Along both edges of a press die, 25 sprung posts lift a 1.5 mm steel strip by 58 mm between strokes, and each needs a head that carries the strip's edge and guides it while it is fed 108 mm, 2,400 times an hour. The post's top is 15.96 mm round with two flats 13 mm apart and an M8 thread in its middle, and the strip's edge runs 8.5 mm from its axis. In the shut die the head lies in 26 mm round pockets, one 4.5 mm deep in the die block, the other in the stripper with its floor 4 mm above the strip and more room for a screw head; that floor pushes the head down against a spring force of 40 N (126 mm × 0.32 N/mm), and the strip must then lie flat on the die. We need 25 this year.

A round spool with a groove carries and guides the edge in any position, so it needs no aligning. It is turned from O1 and hardened, because the strip's edge rubs in it at every feed.

The 24 mm flanges reach 3.5 mm over and under the strip, and clear their pockets by 1 mm a side. The groove is 2.5 mm wide, which gives the strip 1 mm of play, and its 16 mm root stays 0.5 mm off the edge. Chamfers of 1 mm lead the strip in.

The height of 8.5 mm follows from the pockets. When the stripper's floor bears on the spool, the groove's lower face is level with the die face, so the strip isn't bent; 1.5 mm is left underneath.

A recess 16.2 mm wide and 1 mm deep centres the spool on its post. The 8.5 mm bore only clears the M8 screw.

The part in CadQuery (millimetres):

```python
"""Lifter spool. The strip's edge runs in its groove."""

import cadquery as cq

UNDERCUT_R = 0.5
LIFTER_D = 16
SPOOL_D, SPOOL_FLANGE, SPOOL_GROOVE, SPOOL_RECESS, SPOOL_LEAD = 24, 3, 2.5, 1, 1
SPOOL_H = 2 * SPOOL_FLANGE + SPOOL_GROOVE
SPOOL_BORE = 8.5
SPOOL_SEAT = LIFTER_D + 0.2

r, neck, low, high = SPOOL_D / 2, LIFTER_D / 2, SPOOL_FLANGE, SPOOL_H - SPOOL_FLANGE
spool = (
    cq.Workplane("XZ")
    .moveTo(0, 0)
    .lineTo(r, 0)
    .lineTo(r, low - SPOOL_LEAD)
    .lineTo(r - SPOOL_LEAD, low)
    .lineTo(neck + UNDERCUT_R, low)
    .tangentArcPoint((neck, low + UNDERCUT_R), relative=False)
    .lineTo(neck, high - UNDERCUT_R)
    .tangentArcPoint((neck + UNDERCUT_R, high), relative=False)
    .lineTo(r - SPOOL_LEAD, high)
    .lineTo(r, high + SPOOL_LEAD)
    .lineTo(r, SPOOL_H)
    .lineTo(0, SPOOL_H)
    .close()
    .revolve(360, (0, 0, 0), (0, 1, 0))
    .faces("<Z")
    .workplane(origin=(0, 0, 0))
    .cboreHole(SPOOL_BORE, SPOOL_SEAT, SPOOL_RECESS)
)

result = spool
```
